Design the housing for the base of a bench robot. It encloses mains parts and keeps dust out under a turning arm. Datum: arm axis, y forward, heights from the bench, millimetres.

- Base plate: top at 6.35, 182 x 238. M6 threads at (±62.5, ±62.5); M3 screws rise at (±49.5, −130).
- Pedestal, 101 across, on the axis; a rubber buffer at its rear reaches 53.7 from the axis. The arm's underside turns at 150.
- Power supply 101.6 x 62 x 40 on the plate, centred at y −83.5.
- Rear panel at y −157.5: 101 wide, top at 77, 1.9 thick; M2 screws at x ±30, height 72.5, and ±47.2, 26.3.
- Controller tray, 96 wide, 1.9 thick, underside at 51.4, slides in from behind; M3 screws at x ±42, height 42.9. Mains wires run beneath.
- Front door: 94 wide, top at 122; M3 screws at x ±41.5, heights 14 and 112.
- A fan in the door needs intake air.
- 100 a year, no moulds.

At 100 a year without moulds, a tall, smooth and mostly hollow housing is printed. The resin is a flame-retardant grade because mains is inside. Walls are 3 mm.

A round column of R80 rises to 147, and a lip on top reaches 149, which leaves 1 mm under the turning arm. Its mouth is 110 across, so the 101 mm pedestal passes, with 1.3 mm left beside its buffer.

The M6 heads sit in 17 mm wells with 10 mm of foot under them. Those feet are bored for headed metal sleeves, so that the screws clamp metal and not resin.

Guides on both side walls take the tray in a slot 0.3 mm higher than the sheet. Below it, a 2.5 mm shelf keeps the mains wires away from the tray. Thirteen slots, 2.5 x 12 mm, let air in at one side of the rear box, above the tray. Panel and door sit in recesses with 0.25 and 0.3 mm of play.

The part in CadQuery (millimetres):

```python
"""Base shell."""

import math
import cadquery as cq

PLATE_T = 6.35
COLUMN_R, COLUMN_TOP = 80, 147
LIP_R, LIP_H, SHELL_MOUTH = 67, 2, 55  # dust lip under the arm
FOOT_HALF, FOOT_FRONT, FOOT_R = 76.5, 80.5, 12
CONE_R, CONE_Z, CONE_ANGLE, CONE_BLEND = 103, 28, 30, 40  # the foot's corners rise to the column on a cone
BOX_END, BOX_TOP, BOX_R, BOX_RIM, BOX_BLEND = -157.5, 81, 10, 2, 8
BOX_HALF, BOX_SWELL = (55, 59.5), (-124, -96)  # half widths, and the stretch over which one swells to the other
WELL_AT, WELL_D, WELL_FLOOR = 62.5, 17, PLATE_T + 10  # screw wells in the foot's corners
SHELL_WALL, WELL_SLEEVE, WELL_SLEEVE_HEAD = 3, 9, (13, 1)
PANEL_W, PANEL_TOP, PANEL_R, PANEL_T = 101, 77, 6, 1.9
ARM_Z = 155
SHEET = 1.9
INSERT_GLUE = 0.1  # play of inserts and sleeves, which are bonded in the shell
CONTROLLER = (94, 74)
CONTROLLER_Y = -93
TRAY_W = 96
TRAY_Z = 51.4
TRAY_EAR = 12
GUIDE_X, GUIDE_Y, GUIDE_LIP, GUIDE_PLAY = 45, (-124, -60), 2, 0.3
DOOR_W, DOOR_TOP, DOOR_R, DOOR_GAP, DOOR_SEAT = 94, 122, 8, 0.3, 58  # the door in the column's front carries the shoulder's drive and the fan
DOOR_LUG = 9
VENT, VENT_PITCH, INTAKE_Y, INTAKE_Z, INTAKE_L, INTAKES = 2.5, 4.5, -138, 63.5, 12, 13  # air comes in over the controller, on the box's -x side
MAINS_ROOF_X, MAINS_ROOF_Y, MAINS_ROOF_T = 7, (-134, -100), 2.5  # a shelf of the shell, which keeps the mains wires from tray and controller
PANEL_SCREWS = [(s * x, z) for x, z in ((30, 72.5), (47.2, 26.3)) for s in (-1, 1)]


def corners(x, y, about=(0, 0)):
    return [(about[0] + sx * x, about[1] + sy * y) for sx in (-1, 1) for sy in (-1, 1)]


WELLS = corners(WELL_AT, WELL_AT)
BOX_SCREWS = [(-49.5, -130), (49.5, -130)]
TRAY_END = CONTROLLER_Y - CONTROLLER[1] / 2
TRAY_SCREWS = [(s * (TRAY_W - TRAY_EAR) / 2, TRAY_Z - 8.5) for s in (-1, 1)]  # across and high, as are those of panel and door
DOOR_SCREWS = [(s * 41.5, z) for z in (14, 112) for s in (-1, 1)]


def cylinders(points, d, low, high, plane="XY"):
    return cq.Workplane(plane).workplane(offset=low).pushPoints(points).circle(d / 2).extrude(high - low)


def box_plan(inset=0):
    narrow, wide = (h - inset for h in BOX_HALF)
    middle = ((narrow + wide) / 2, sum(BOX_SWELL) / 2)  # two like arcs meet here
    return (
        cq.Workplane("XY")
        .moveTo(-narrow, BOX_END + inset)
        .lineTo(narrow, BOX_END + inset)
        .lineTo(narrow, BOX_SWELL[0])
        .tangentArcPoint(middle, relative=False)
        .tangentArcPoint((wide, BOX_SWELL[1]), relative=False)
        .lineTo(wide, 0)
        .lineTo(-wide, 0)
        .lineTo(-wide, BOX_SWELL[1])
        .tangentArcPoint((-middle[0], middle[1]), relative=False)
        .tangentArcPoint((-narrow, BOX_SWELL[0]), relative=False)
        .close()
    )


def foot_block(inset=0):
    return (
        cq.Workplane("XY", origin=(0, (FOOT_FRONT - FOOT_HALF) / 2, 0))
        .rect(2 * (FOOT_HALF - inset), FOOT_FRONT + FOOT_HALF - 2 * inset)
        .extrude(COLUMN_TOP)
        .edges("|Z")
        .fillet(FOOT_R - inset)
    )


def base_body(inset=0):
    """Column, coned foot and rear box, from the table up; inset gives the room inside."""
    angle = math.radians(CONE_ANGLE)
    radius, slope = COLUMN_R - inset, math.tan(angle)
    cone_r = CONE_R - inset / math.cos(angle)
    knee = CONE_Z + (cone_r - radius + 0.2) / slope
    blend = (CONE_BLEND + inset) * math.tan(angle / 2)  # from the knee to the ends of its arc
    foot = (
        cq.Workplane("XZ")
        .moveTo(0, 0)
        .lineTo(cone_r + CONE_Z * slope, 0)
        .lineTo(radius - 0.2 + blend * math.sin(angle), knee - blend * math.cos(angle))
        .tangentArcPoint((radius - 0.2, knee + blend), relative=False)
        .lineTo(radius - 0.2, knee + CONE_BLEND)
        .lineTo(0, knee + CONE_BLEND)
        .close()
        .revolve(360, (0, 0, 0), (0, 1, 0))
        .intersect(foot_block(inset))
    )
    body = box_plan(inset).extrude(BOX_TOP - inset).faces(">Z").edges("not |X").fillet(BOX_R - inset)
    if not inset:
        body = body.faces("<Y").edges("not <Z").fillet(BOX_RIM)
    column = cq.Workplane("XY").circle(radius).extrude(COLUMN_TOP - inset).rotate((0, 0, 0), (0, 0, 1), 90)
    body = body.union(column)
    if not inset:
        # the seam between box and column
        seam = cq.selectors.BoxSelector(
            (-BOX_HALF[1] - 1, -radius - 1, -1), (BOX_HALF[1] + 1, -1, BOX_TOP + 1), boundingbox=True
        )
        body = body.edges(seam).fillet(BOX_BLEND)
    return body.union(foot)


BACK = cq.Plane(origin=(0, BOX_END, 0), xDir=(1, 0, 0), normal=(0, -1, 0))  # the rear panel's face, seen from behind
FRONT = "XZ"  # across and high; its depths count backward from the shoulder's axis


def panel_outline(grow=0):
    height = PANEL_TOP - PLATE_T + grow
    return (
        cq.Sketch()
        .push([(0, PLATE_T + height / 2)])
        .rect(PANEL_W + 2 * grow, height)
        .reset()
        .vertices(">Y")
        .fillet(PANEL_R + grow)
        .reset()
    )


def door_outline(grow=0):
    height = DOOR_TOP + grow
    return (
        cq.Sketch()
        .push([(0, height / 2)])
        .rect(DOOR_W + 2 * grow, height)
        .reset()
        .vertices(">Y")
        .fillet(DOOR_R + grow)
        .reset()
    )


def panel_block(grow, depth):
    return cq.Workplane(BACK).placeSketch(panel_outline(grow)).extrude(-depth)


def side_blocks(x, y, z):
    """A block on each side of the base, between these bounds."""
    return (
        cq.Workplane("XY")
        .pushPoints([(s * sum(x) / 2, sum(y) / 2, sum(z) / 2) for s in (-1, 1)])
        .box(x[1] - x[0], y[1] - y[0], z[1] - z[0])
    )


groove_top, ear = TRAY_Z + SHEET + GUIDE_PLAY, TRAY_END + SHEET
(ear_x, ear_z), lug_x = TRAY_SCREWS[1], DOOR_SCREWS[1][0] - DOOR_LUG / 2

room = (
    base_body(SHELL_WALL)
    .cut(cylinders(WELLS, WELL_D + 5, 0, BOX_TOP + BOX_BLEND))  # walls of the screw wells
    .cut(cylinders(BOX_SCREWS, 8, 0, PLATE_T + 10))
    .cut(panel_block(2.5, 5))  # ledge behind the panel
    .cut(side_blocks((GUIDE_X, BOX_HALF[1]), GUIDE_Y, (TRAY_Z - GUIDE_LIP, groove_top + GUIDE_LIP)))  # the tray's guides
    .cut(side_blocks((ear_x - 4.5, BOX_HALF[1]), (ear, ear + 8), (ear_z - 4.5, ear_z + 4.5)))  # and the lugs for its ears
)
for start, rear in ((-BOX_HALF[1], ear), (TRAY_EAR - TRAY_W / 2 + 1, MAINS_ROOF_Y[0])):  # the roof over the mains wires; the tray's ear passes beside it
    room = room.cut(
        cq.Workplane("XY", origin=(start, rear, TRAY_Z - GUIDE_LIP - MAINS_ROOF_T))
        .box(MAINS_ROOF_X - start, MAINS_ROOF_Y[1] - rear, MAINS_ROOF_T, centered=False)
    )
for _, z in DOOR_SCREWS[::2]:
    room = room.cut(
        side_blocks((lug_x, lug_x + 2 * DOOR_LUG), (DOOR_SEAT - 8, FOOT_FRONT), (z - DOOR_LUG / 2, z + DOOR_LUG / 2))
    )

door = cq.Workplane("XZ", origin=(0, DOOR_SEAT, 0)).placeSketch(door_outline(DOOR_GAP)).extrude(-FOOT_FRONT)
intakes = (
    cq.Workplane("YZ", origin=(-GUIDE_X, 0, 0))
    .pushPoints([(INTAKE_Y + k * VENT_PITCH, INTAKE_Z) for k in range(INTAKES)])
    .slot2D(INTAKE_L, VENT, 90)
    .extrude(GUIDE_X - BOX_HALF[1] - 1)
)
shell = (
    base_body()
    .union(cylinders([(0, 0)], 2 * LIP_R, COLUMN_TOP - 1, COLUMN_TOP + LIP_H))
    .cut(room)
    .cut(cylinders([(0, 0)], 2 * SHELL_MOUTH, DOOR_TOP, ARM_Z))
    .cut(cylinders(WELLS, WELL_D, WELL_FLOOR, BOX_TOP + BOX_BLEND))
    .cut(cylinders(WELLS, WELL_SLEEVE + INSERT_GLUE, 0, WELL_FLOOR))
    .cut(cylinders(WELLS, WELL_SLEEVE_HEAD[0] + 0.5, WELL_FLOOR - WELL_SLEEVE_HEAD[1], WELL_FLOOR))
    .cut(cylinders(BOX_SCREWS, 4 + INSERT_GLUE, 0, PLATE_T + 8))
    .cut(panel_block(-2, 6))
    .union(cylinders(PANEL_SCREWS, 7, -9, -1, BACK))
    .cut(panel_block(0.25, PANEL_T))
    .cut(cylinders(PANEL_SCREWS, 3 + INSERT_GLUE, -10, 0, BACK))
    .cut(side_blocks((GUIDE_X - 1, TRAY_W / 2 + GUIDE_PLAY), (TRAY_END, GUIDE_Y[1] + 1), (TRAY_Z, groove_top)))
    .cut(cylinders(TRAY_SCREWS, 4 + INSERT_GLUE, -ear - 9, -ear, FRONT))
    .cut(door)
    .cut(cylinders(DOOR_SCREWS, 4 + INSERT_GLUE, -DOOR_SEAT, 9 - DOOR_SEAT, FRONT))
    .cut(intakes)
    .cut(cq.Workplane("XY", origin=(0, 0, PLATE_T - 20)).box(400, 400, 20, centered=(True, True, False)))
)

result = shell
```
